Between a robot's base and its turning reducer sits one ring, 300 a year. Heights count from the base's top face, which has a 356 mm bore, sixteen M12 threads on a 402 mm circle and a 10 mm dowel. The reducer's fixed carrier, 270 mm across, seats at −10 mm with twelve M12 threads and a 10 mm pin on a 220 mm circle, and an O-ring of 150 mm bore in its face. Its case turns round it: 310 mm across from −2 to +37 mm, then 356 mm up to +69 mm, where the turret begins. Under its 356 mm flange, M12 screw heads on a 334 mm circle hang down to +25 mm. An 80 mm cable tube passes through the middle, and its flange is screwed on from below at −35 mm. A stop peg sweeps past at 227 mm radius. The ring carries an estimated 13.4 kN m of tilt and 7.75 kN m of turning torque, and must keep the reducer's grease in.

The reducer has to sink into the base to keep the robot low, so the ring is a deep cup with a rim. Ductile iron, sand-cast and milled on both sides, suits the shape and the load.

The rim is 424 mm across and rises 65 mm, so M12 × 90 screws have a long, elastic grip. Tilt adds 4 × 13.4/(16 × 0.402) = 8 kN to the worst rim screw and 4 × 13.4/(12 × 0.22) = 20 kN to the worst carrier screw, against about 55 kN of preload.

The floor is 25 mm thick under the carrier's screws. The cast inside stays 4 mm off the case's flange and 6 mm off its body. The spigot has 0.16 mm of play, so a round dowel fixes the angle. A groove round the tube's bore takes an O-ring, and a threaded port in the floor drains old grease.

The model, in build123d:

```python
"""Base ring. The base's top face, from which the brief counts heights, lies at z = 215."""

import functools
import math
from typing import NamedTuple
from build123d import *

PITCH = {3: 0.5, 4: 0.7, 5: 0.8, 6: 1, 8: 1.25, 10: 1.5, 12: 1.75, 16: 2, 20: 2.5}
TAP_DRILL = {3: 2.5, 4: 3.3, 5: 4.2, 6: 5, 8: 6.8, 10: 8.5, 12: 10.2, 16: 14, 20: 17.5}
CLEARANCE = {3: 3.4, 4: 4.5, 5: 5.5, 6: 6.6, 8: 9, 10: 11, 12: 13.5, 16: 17.5}
COUNTERBORE = {3: 6.5, 4: 8, 5: 10, 6: 11, 8: 15, 10: 18, 12: 20, 16: 26}
CENTRE = ((0, 0),)


class Holes(NamedTuple):
    """Like holes along the z of a plane, at full diameter from level start to level end."""

    at: Plane
    points: tuple
    start: float
    end: float
    d: float
    kind: str = "drill"  # drill, tap or ream
    sink: tuple = ()  # counterbore: diameter and depth
    fine: float = 0  # pitch of a fine thread

    @property
    def way(self):
        return 1 if self.end > self.start else -1

    @property
    def pitch(self):
        return self.fine or PITCH[self.d]

    @property
    def drill(self):
        if self.kind == "tap":
            return self.d - self.fine if self.fine else TAP_DRILL[self.d]
        return self.d - (0.2 if self.d <= 13 else 0.5) if self.kind == "ream" else self.d

    @property
    def depth(self):
        return abs(self.end - self.start)

    @property
    def drill_depth(self):
        return self.depth + (2 * self.pitch if self.kind == "tap" else 1 if self.kind == "ream" else 0)


class Bolts(NamedTuple):
    """Like screws along the z of a plane: the heads bear at level seat, and the thread is entered at level face."""

    at: Plane
    points: tuple
    d: int
    seat: float
    face: float
    length: int
    standard: str = "ISO4762"
    sunk: float = 0  # depth of the counterbore

    @property
    def way(self):
        return 1 if self.face > self.seat else -1

    @property
    def own(self):
        """The same screws in the coordinates of the piece that lies on their plane."""
        return self._replace(at=Plane.XY)

    @property
    def clear(self):
        sink = (COUNTERBORE[self.d], self.sunk) if self.sunk else ()
        return Holes(self.at, self.points, self.seat - self.way * self.sunk, self.face + self.way, CLEARANCE[self.d], sink=sink)

    @property
    def tapped(self):
        return Holes(self.at, self.points, self.face, self.seat + self.way * (self.length + 2 * PITCH[self.d]), self.d, "tap")

    def tapped_through(self, wall):
        return self.tapped._replace(end=self.face + self.way * (wall + 2.5 * PITCH[self.d]))

    @property
    def places(self):
        return [self.at.location * Pos(x, y, self.seat) * Rot(180 * (self.way > 0), 0, 0) for x, y in self.points]


class Dowels(NamedTuple):
    """Pins along the z of a plane, half on each side of the joint at level face; the x of each points away from the plane's origin."""

    at: Plane
    points: tuple
    size: tuple  # diameter and length
    face: float = 0
    way: int = 1  # in which they stand out of the piece that they are pressed into

    @property
    def own(self):
        return self._replace(at=Plane.XY)

    def holes(self, way):
        """The blind holes on one side of the joint."""
        return Holes(self.at, self.points, self.face, self.face + way * (self.size[1] + 1) / 2, self.size[0], "ream")

    @property
    def places(self):
        upright = Rot(180 * (self.way < 0), 0, 0) * Pos(0, 0, -self.size[1] / 2)
        return [self.at.location * Pos(x, y, self.face) * Rot(0, 0, math.degrees(math.atan2(y, x))) * upright for x, y in self.points]


class ORing(NamedTuple):
    """In a face groove it is squeezed by a fifth, in a radial one by a sixth."""

    bore: float
    cord: float = 3

    @property
    def depth(self):
        return 0.8 * self.cord


class Reducer(NamedTuple):
    """Two-stage cycloidal reducer. Its origin is on the carrier's output face; its body lies toward -z."""

    name: str
    ratio: float
    flange_d: float
    body_d: float
    carrier_d: float
    input_d: float
    nose: float  # output face to the case
    front: float  # output face to the case's flange
    flange: float  # thickness
    length: float
    kg: float
    o_ring: ORing  # in the carrier's output face

    @property
    def back(self):
        return self.front + self.flange

    @property
    def bore(self):
        return (self.body_d + self.carrier_d) / 2


def polar(radius, angle, x=0, y=0):
    return x + radius * math.cos(math.radians(angle)), y + radius * math.sin(math.radians(angle))


def ring(d, count, start=0):
    return tuple(polar(d / 2, start + 360 * k / count) for k in range(count))


def corners(length, width, x=0, y=0):
    return tuple((x + i * length / 2, y + j * width / 2) for i, j in ((1, 1), (-1, 1), (-1, -1), (1, -1)))


def pair(pitch, x=0, y=0):
    return (x - pitch / 2, y), (x + pitch / 2, y)


def plane(origin, x, z):
    return Plane(origin=origin, x_dir=x, z_dir=z)


PX = (1, 0, 0)
PZ = (0, 0, 1)
NZ = (0, 0, -1)
ARM_LENGTH = 940
ROLL = Plane.YZ  # z along a link's x
STOCK = 3  # on cast faces that are machined
LARGE_FIT = 0.16
LEAD_IN = 1
PLUG_D = 10
PLUG_PITCH = 1
J1_REDUCER = Reducer("hollow cycloidal reducer 356 mm, 39.4:1, 3100 N m", 39.4, 356, 310, 270, 130, 8, 47, 32, 100, 58, ORing(150))
J5_REDUCER = Reducer("sealed cycloidal reducer 152 mm with input shaft, greased for life, 81:1, 320 N m", 81, 152, 126, 92, 26, 16, 37, 12, 56, 4.6, ORing(82, 2))
GLAND_WIDTH, GLAND_STEP = 3.5, 5  # of a radial O-ring's groove: along the axis, and on the diameter
BASE_TOP = 215
BASE_SPIGOT_D = 356
RING_D, RING_TOP, RING_BOTTOM = 424, 280, 180
RING_BOSSES, RING_BOSS_WIDTH, RING_NOTCH = 16, 27, 253
RING_BOLT_CIRCLE = 402
J1_FACE = 205
J1_UNIT = plane((0, 0, J1_FACE), PX, NZ)
RING_RECESS = 4
RING_UNDERSIDE = (160, 122)  # radius of the floor less 8, and radius of its machined boss
RING_HOLDING_HOLES = Holes(Plane.XY, ring(298, 4, 45), RING_BOTTOM + 5, J1_FACE + 4, PLUG_D, "tap", fine=PLUG_PITCH)  # for milling, then plugged
J1_DRAIN = Holes(Plane.XY, ((-63, 0),), RING_BOTTOM, J1_FACE + 3, PLUG_D, "tap", fine=PLUG_PITCH)
J1_TUBE = (80, 72, 108, 8, 192)
HUB_FACE = 135  # both hubs of the lower arm, from the robot's middle plane
HUB_CENTRES = (0, ARM_LENGTH)
J2_CARRIER, J3_CARRIER = (Plane((x, 0, HUB_FACE)) for x in HUB_CENTRES)
J2_CLUSTER, J3_CLUSTER = 5, 63
J4_FACE = 246
J4_RING_FRONT = 266
CHEEK_FLOOR = 95
J5_FACE = CHEEK_FLOOR - J5_REDUCER.front
WASHERS = {6: (12, 6.4, 1.6), 8: (16, 8.4, 1.6), 10: (20, 10.5, 2)}  # ISO 7089
J5_CARRIER = plane((0, 0, J5_FACE), PX, NZ)
J6_FACE = 157
J6_UNIT = ROLL.offset(J6_FACE)
RING_POINTS = ring(RING_BOLT_CIRCLE, RING_BOSSES, -90 + 180 / RING_BOSSES)
RING_BOLTS = Bolts(Plane.XY, RING_POINTS[1:-1], 12, RING_TOP, BASE_TOP, 90)
J1_CARRIER_BOLTS = Bolts(J1_UNIT, ring(220, 12, 15), 12, J1_FACE - RING_BOTTOM, 0, 45)
J1_TUBE_BOLTS = Bolts(plane((0, 0, RING_BOTTOM), PX, PZ), ring(97, 4, 45), 5, -J1_TUBE[3], 0, 20)
J4_CARRIER_BOLTS = Bolts(ROLL.offset(J4_FACE), ring(120, 9), 10, J4_RING_FRONT - J4_FACE + WASHERS[10][2], 0, 35)
LARGE_DOWEL = (12, 24)
DOWEL = (10, 24)
WRIST_DOWEL = (8, 14)
CARRIER_DOWELS = {
    "J1": Dowels(J1_UNIT, ring(220, 1), DOWEL),
    "J2": Dowels(J2_CARRIER, ring(200, 1, J2_CLUSTER + 60), LARGE_DOWEL),
    "J3": Dowels(J3_CARRIER, ring(168, 1, J3_CLUSTER + 60), DOWEL),
    "J4": Dowels(J4_CARRIER_BOLTS.at, ring(120, 1, 20), WRIST_DOWEL),
    "J5": Dowels(J5_CARRIER, pair(70), WRIST_DOWEL),
    "J6": Dowels(J6_UNIT, ring(80, 1, 30), WRIST_DOWEL),
}
RING_DOWEL = Dowels(Plane.XY, ring(396, 1), DOWEL, BASE_TOP)
CUT = Mode.SUBTRACT


def joined(ends, middles):
    """A face from pairs of points that arcs join (through their middle points), with lines from pair to pair."""
    edges = []
    for (a, b), middle, (following, _) in zip(ends, middles, (*ends[1:], ends[0])):
        if (a - b).length > 1e-6:
            edges.append(Edge.make_three_point_arc(a, middle, b))
        if (b - following).length > 1e-6:
            edges.append(Edge.make_line(b, following))
    face = Face(Wire(edges))
    return face if face.normal_at().Z > 0 else -face


def outline(points):
    """A face through corners (x, y) or (x, y, radius)."""
    spots = [Vector(p[0], p[1]) for p in points]
    ends, middles = [], []
    for k, (here, point) in enumerate(zip(spots, points)):
        back, ahead = (spots[k - 1] - here).normalized(), (spots[(k + 1) % len(spots)] - here).normalized()
        half, radius = math.radians(back.get_angle(ahead)) / 2, point[2] if len(point) > 2 else 0
        ends.append((here + back * (radius / math.tan(half)), here + ahead * (radius / math.tan(half))))
        middles.append(here + (back + ahead).normalized() * (radius / math.sin(half) - radius))
    return joined(ends, middles)


def oblong(length, width, radius=0, x=0, y=0):
    return outline([(*p, radius) for p in corners(length, width, x, y)])


def circle(d, x=0, y=0):
    return Face(Wire.make_circle(d / 2, Plane((x, y, 0))))


def prism(sketch, start, end, at=Plane.XY, mode=Mode.ADD, draft=0):
    """Extrudes a face, or several, from one level of a plane to another; draft narrows it toward the end."""
    foot, way = at.offset(start), at.z_dir * math.copysign(1, end - start)
    faces = [foot * face for face in (sketch if isinstance(sketch, list) else [sketch])]
    if not draft:
        return extrude(faces, amount=abs(end - start), dir=way, mode=mode)
    solids = [Solid.extrude(face, way * abs(end - start)) for face in faces]
    return add([s.draft([f for f in s.faces() if abs(f.normal_at().dot(way)) < 0.5], Plane(foot.origin, z_dir=way), draft) for s in solids], mode=mode)


def disc(d, start, end, at=Plane.XY, mode=Mode.ADD, points=CENTRE, draft=0):
    return prism([circle(d, *p) for p in points], start, end, at, mode, draft)


def turned(profile, at=Plane.XY, mode=Mode.ADD):
    """Revolves corners (radius, z) or (radius, z, blend) about the plane's z."""
    return revolve(at * (Plane.XZ * outline(profile)), Axis(at.origin, at.z_dir), mode=mode)


def bore(d, mouth, floor, at=Plane.XY, over=0):
    """A machined seat with a lead-in at its mouth."""
    way, r = math.copysign(1, floor - mouth), d / 2
    above = [(r + LEAD_IN, mouth - way * over)] if over else []
    turned([(0, mouth - way * over), *above, (r + LEAD_IN, mouth), (r, mouth + way * LEAD_IN), (r, floor), (0, floor)], at, CUT)


def drill(*groups):
    """Cuts groups of Holes, each with its drill's point."""
    cutters = []
    for holes in groups:
        r, tip, mouth = holes.d / 2, holes.drill / 2, holes.sink[0] / 2 if holes.sink else holes.d / 2
        steps = [(0, -STOCK), (mouth, -STOCK)]
        steps += [(mouth, holes.sink[1]), (r, holes.sink[1])] if holes.sink else []
        steps += {"tap": [(r, holes.depth), (tip, holes.depth)], "ream": [(r, holes.drill_depth)]}.get(holes.kind, [])
        steps += [(tip, holes.drill_depth), (0, holes.drill_depth + 0.6 * tip)]
        cutter = Solid.revolve(Plane.XZ * outline([(x, holes.start + holes.way * z) for x, z in steps]), 360, Axis.Z)
        cutters += [cutter.moved(holes.at.location * Pos(*p)) for p in holes.points]
    add(cutters, mode=CUT)


RING_ROOM = (J1_REDUCER.flange_d / 2 + 4, J1_REDUCER.body_d / 2 + 6, J1_FACE + J1_REDUCER.front - 18)  # upper and lower radius, and the step under the heads of the case screws
RING_SPIGOT_END = BASE_TOP - 16


@functools.cache
def base_ring_skin():
    outer, top, spigot, floor = RING_D / 2, RING_TOP + STOCK, BASE_SPIGOT_D / 2 + STOCK, RING_HOLDING_HOLES.start
    seat, boss, tube = J1_REDUCER.carrier_d / 2, RING_UNDERSIDE[1], J1_TUBE[0] / 2 - STOCK
    with BuildPart() as base_ring:
        turned(
            [
                (tube, RING_BOTTOM - STOCK), (boss, RING_BOTTOM - STOCK), (boss + 3, floor, 3), (RING_UNDERSIDE[0] + 8, floor, 5), (spigot - 1, RING_SPIGOT_END), (spigot, BASE_TOP - STOCK),
                (outer, BASE_TOP - STOCK), (outer - 0.8, RING_NOTCH, 3), (outer - 20, RING_TOP - 6, 3), (outer - 21, top), (RING_ROOM[0] + 1, top), (RING_ROOM[0], RING_ROOM[2], 4),
                (RING_ROOM[1] + 1, RING_ROOM[2], 4), (RING_ROOM[1], J1_FACE, 3), (seat + 6, J1_FACE), (seat + 5, J1_FACE + RING_RECESS + STOCK), (seat - STOCK, J1_FACE + RING_RECESS + STOCK),
                (seat - STOCK - 0.3, J1_FACE + STOCK), (tube, J1_FACE + STOCK),
            ]
        )  # fmt: skip
        with PolarLocations(RING_BOLT_CIRCLE / 2, RING_BOSSES, 180 / RING_BOSSES):
            add(ring_boss())
    return base_ring.part


def ring_boss():
    with BuildPart() as boss:
        prism(oblong(24, RING_BOSS_WIDTH + 1, 3, (RING_D - RING_BOLT_CIRCLE) / 2 - 13.5), RING_NOTCH - 6, RING_TOP + STOCK, draft=1)
    return boss.part


RING_HOLES = (RING_BOLTS._replace(points=RING_POINTS).clear, J1_CARRIER_BOLTS.clear, J1_TUBE_BOLTS.tapped, J1_DRAIN, RING_DOWEL.holes(1), CARRIER_DOWELS["J1"].holes(1))

with BuildPart() as base_ring:
    add(base_ring_skin())
    disc(RING_D + 10, RING_TOP, RING_TOP + STOCK + 1, mode=CUT)
    disc(J1_REDUCER.carrier_d + 14, J1_FACE + RING_RECESS, J1_FACE + RING_RECESS + STOCK + 1, mode=CUT)
    bore(J1_REDUCER.carrier_d, J1_FACE + RING_RECESS, J1_FACE)
    spigot = (BASE_SPIGOT_D - LARGE_FIT) / 2
    turned([(spigot, RING_HOLDING_HOLES.start), (RING_D / 2 + 5, RING_HOLDING_HOLES.start), (RING_D / 2 + 5, BASE_TOP), (spigot, BASE_TOP)], mode=CUT)
    disc(2 * RING_UNDERSIDE[1] + 10, RING_BOTTOM, RING_BOTTOM - STOCK - 1, mode=CUT)
    disc(J1_TUBE[0], RING_BOTTOM, J1_FACE + 1, mode=CUT)
    bore(J1_TUBE[0] + GLAND_STEP, RING_BOTTOM, RING_BOTTOM + GLAND_WIDTH)
    drill(RING_HOLDING_HOLES, *RING_HOLES)

result = base_ring.part
```
